Design the wheel centre for a toy car: it joins a rubber tyre to a steel axle and should look like a lorry's wheel. Measure outward from the tyre's inner face, the side toward the car.

- Axle: plain 2 mm rod, h8, with a 0.3 mm end chamfer. Its end lies at 8.5 mm and must be covered.
- Tyre: 10.2 mm wide, 36.2 mm free bore, to be stretched about 2 percent. A rebate in its outer side, 38.8 mm across, has its floor at 9.3 mm. The tyre goes on from the inner side, and must not come off outward at 10 N.
- Car bearing: a flat face with a 2.8 mm mouth round the axle. The wheel stops against it before the tyre can touch.

Room runs from −5 to 21 mm. The wheel carries under 1 N and passes 13 N mm. A child twists it off the axle and back on, yet it survives a straight 10 N pull at 40 °C. We use 200,000 a year.

Holding at 10 N yet coming off by hand calls for a push fit that is released by twisting. The bore is 1.95 mm, and only its last 4.5 mm grip. The rest is a slip fit from 2.02 mm that guides the wheel on square. Polypropylene takes the strain of the fit, which would crack a stiffer plastic such as polystyrene.

The bore is blind and 10.2 mm deep, so it covers the rod's end and sets the wheel's position. Dishing the web outward makes room for that depth, while the hub stands only 1.7 mm proud of the tyre as the side stop. The dish and ten studs also give the lorry look.

The drum is 37 mm across with a 1 mm wall. A 38.6 mm flange at its outer end stops the tyre, and a 30° lead-in at the open side helps it on.

It is injection moulded in two halves parted at the flange. They shut on each other in the ten windows, so no slide is needed. A recess cores out the nose.

CAD program (CadQuery, mm):

```python
"""Rim. Rim: axis z, the drum's open side at z = 0, the dish toward +z.

The tyre's inner face, from which the brief measures, lies at z = 0.1: the axle's end, at 8.5 mm there, is at z = 8.6 here.
"""

import math
import cadquery as cq

DRAFT = 1  # moulded walls, degrees
RIB_DRAFT = 0.6
DRUM_D = 37
DRUM_W = 10.4
DRUM_WALL = 1
FLANGE_D = 38.6  # the tyre stops on this flange at the drum's outer end
FLANGE_W = 1
SEAT_W = 2.5  # straight length of the tyre seat next to the flange; the rest is drafted
LIP_LEAD_IN = 0.3  # a side; leads the tyre onto the drum
LEAD_IN_ANGLE = 30  # to the axis, on the drum's lip and in the tyre
HUB_D = 5.8
HUB_PROUD = 1.6
HUB_EDGE_R = 0.4
HUB_BORE = 1.95  # push fit on a plain 2 mm hobby axle: on and off by hand, with a twist
HUB_BORE_DEPTH = 10.2
HUB_GRIP = 4.5  # the length that grips, at the bore's far end
HUB_GUIDE = 2.02  # the rest of the bore is a slip fit, drafted from this size, that guides the wheel on square
HUB_RAMP = 0.5  # length of the cone from guide to grip
HUB_LEAD_IN = 0.3
WEB_Z = 3.7
WEB_T = 1.3  # along the axis
DISH_SHIFT = 0.4  # the dish's inner face is this much smaller in radius, for an even wall
DISH_D = 32.6  # where the web starts to rise
NOSE_D = 11  # flat top of the dish
NOSE_Z = 12.8
RECESS_D = 3.4  # cores out the hub behind the bore, and takes the anvil when the axle is pushed in
BLEND_R = 0.4  # where the web meets hub and drum
SPOKES = 10  # each with a rib and a stud
SPOKE_W = 2.6  # between the windows
WINDOW_IN_R = 8
WINDOW_OUT_R = 15
WINDOW_CORNER_R = 0.8
RIB_T = 0.8
RIB_Z = 3
RIB_HUB_Z = 1.4  # every second rib rises onto the hub
RIB_HUB_R = 6.5
RIB_DRUM_Z = 2  # all ribs rise onto the drum
RIB_DRUM_R = 15.5
RIB_BLEND_R = 3  # where a rib's edge turns into these rises
STUD_CIRCLE = 8.6
STUD_D = 1.2
STUD_H = 1.2
STUD_DRAFT = 5
STUD_TIP_R = 0.3


def lean(height, angle=DRAFT):
    """How far a drafted wall leans over its height."""
    return height * math.tan(math.radians(angle))


DRUM_IN_R = DRUM_D / 2 - DRUM_WALL
WEB_INSIDE = [
    (HUB_D / 2 + lean(HUB_PROUD + NOSE_Z - WEB_T, RIB_DRAFT), NOSE_Z - WEB_T),
    (NOSE_D / 2 - DISH_SHIFT, NOSE_Z - WEB_T),
    (DISH_D / 2 - DISH_SHIFT, WEB_Z),
    (DRUM_IN_R - lean(WEB_Z), WEB_Z),
]
FLANGE_Z = DRUM_W - FLANGE_W
BORE_END = HUB_BORE_DEPTH - HUB_PROUD


def ribs(edge, start_angle):
    """Five drafted radial ribs, between their free edge and the middle of the web."""
    wall = DRUM_IN_R + DRUM_WALL / 2
    web = [(r, z + WEB_T / 2) for r, z in WEB_INSIDE[2:0:-1]]
    side = (
        cq.Sketch()
        .polygon([
            *edge, (RIB_DRUM_R, RIB_Z), (DRUM_IN_R, RIB_DRUM_Z), (wall, RIB_DRUM_Z), (wall, WEB_Z + WEB_T / 2), *web, edge[0],
        ])
        .vertices(cq.selectors.BoxSelector((0, RIB_Z - 0.01, -1), (DRUM_D, RIB_Z + 0.01, 1)))
        .fillet(RIB_BLEND_R)
    )
    thin, thick = RIB_T / 2, RIB_T / 2 + lean(NOSE_Z, RIB_DRAFT)
    blade = (
        cq.Workplane("YZ")
        .polyline([(-thin, 0), (thin, 0), (thick, NOSE_Z), (-thick, NOSE_Z)])
        .close()
        .extrude(DRUM_D / 2)
        .intersect(cq.Workplane("XZ").placeSketch(side).extrude(RIB_T, both=True))
    )
    return (
        cq.Workplane("XY")
        .polarArray(0, start_angle, 360, SPOKES // 2)
        .eachpoint(lambda loc: blade.val().moved(loc))
    )


def window():
    """The drafted opening between two spokes, lying about +x."""
    half = 180 / SPOKES
    apex = SPOKE_W / 2 / math.sin(math.radians(half))
    near, far = lean(WINDOW_IN_R - apex, half), lean(WINDOW_OUT_R - apex, half)
    outline = (
        cq.Sketch()
        .polygon([
            (WINDOW_IN_R, -near), (WINDOW_OUT_R, -far), (WINDOW_OUT_R, far), (WINDOW_IN_R, near), (WINDOW_IN_R, -near),
        ])
        .vertices()
        .fillet(WINDOW_CORNER_R)
    )
    return cq.Workplane("XY", origin=(0, 0, NOSE_Z)).placeSketch(outline).extrude(WEB_Z - NOSE_Z, taper=DRAFT)


def stud():
    """A mock wheel stud, standing on z = 0."""
    return cq.Workplane("XY").circle(STUD_D / 2).extrude(STUD_H, taper=STUD_DRAFT).faces(">Z").edges().fillet(STUD_TIP_R)


outer, seat_z = DRUM_D / 2, FLANGE_Z - SEAT_W
lead_in = lean(LIP_LEAD_IN, 90 - LEAD_IN_ANGLE)
lip = outer - lean(seat_z - lead_in)
guide, grip_z = HUB_GUIDE / 2, BORE_END - HUB_GRIP
mouth = guide + lean(HUB_BORE_DEPTH - HUB_GRIP - HUB_RAMP - HUB_LEAD_IN, RIB_DRAFT)
recess_floor = BORE_END + WEB_T
in_hub = HUB_D / 2 - DRUM_WALL / 2
long_ribs = ribs([(in_hub, NOSE_Z - WEB_T / 2), (in_hub, RIB_HUB_Z), (HUB_D / 2, RIB_HUB_Z), (RIB_HUB_R, RIB_Z)], 0)
short_ribs = ribs([(WINDOW_IN_R, (WEB_Z + NOSE_Z - WEB_T) / 2)], 360 / SPOKES)
outside = [(DRUM_IN_R, WEB_Z + WEB_T), (DISH_D / 2, WEB_Z + WEB_T), (NOSE_D / 2, NOSE_Z), (RECESS_D / 2, recess_floor)]
blends = [WEB_INSIDE[0], WEB_INSIDE[-1], *outside]
opening, pin = window(), stud()

section = cq.Sketch().polygon([
    # Blind bore and hub
    (0, BORE_END), (HUB_BORE / 2, BORE_END), (HUB_BORE / 2, grip_z), (guide, grip_z - HUB_RAMP),
    (mouth, HUB_LEAD_IN - HUB_PROUD), (mouth + HUB_LEAD_IN, -HUB_PROUD), (HUB_D / 2, -HUB_PROUD),
    *WEB_INSIDE,
    # Drum: lead-in, tyre seat and flange
    (DRUM_IN_R, 0), (lip - LIP_LEAD_IN, 0), (lip, lead_in), (outer, seat_z), (outer, FLANGE_Z),
    (FLANGE_D / 2, FLANGE_Z), (FLANGE_D / 2, DRUM_W), (DRUM_IN_R, DRUM_W),
    # Dish, nose and recess
    (DRUM_IN_R - lean(DRUM_W - WEB_Z - WEB_T), WEB_Z + WEB_T), (DISH_D / 2, WEB_Z + WEB_T), (NOSE_D / 2, NOSE_Z),
    (RECESS_D / 2, NOSE_Z), (RECESS_D / 2 - lean(NOSE_Z - recess_floor), recess_floor), (0, recess_floor),
    (0, BORE_END),
])
for corner, radius in [*((blend, BLEND_R) for blend in blends), ((HUB_D / 2, -HUB_PROUD), HUB_EDGE_R)]:
    section = section.reset().vertices(cq.selectors.NearestToPointSelector((*corner, 0))).fillet(radius)
section = section.reset()

windows = (
    cq.Workplane("XY")
    .polarArray(0, 180 / SPOKES, 360, SPOKES)
    .eachpoint(lambda loc: opening.val().moved(loc))
)
studs = (
    cq.Workplane("XY")
    .polarArray(STUD_CIRCLE / 2, 0, 360, SPOKES)
    .eachpoint(lambda loc: pin.val().moved(loc))
    .translate((0, 0, NOSE_Z))
)
rim = (
    cq.Workplane("XZ")
    .placeSketch(section)
    .revolve(360, (0, 0, 0), (0, 1, 0))
    .cut(windows)
    .union(long_ribs)
    .union(short_ribs)
    .union(studs)
)

result = rim
```
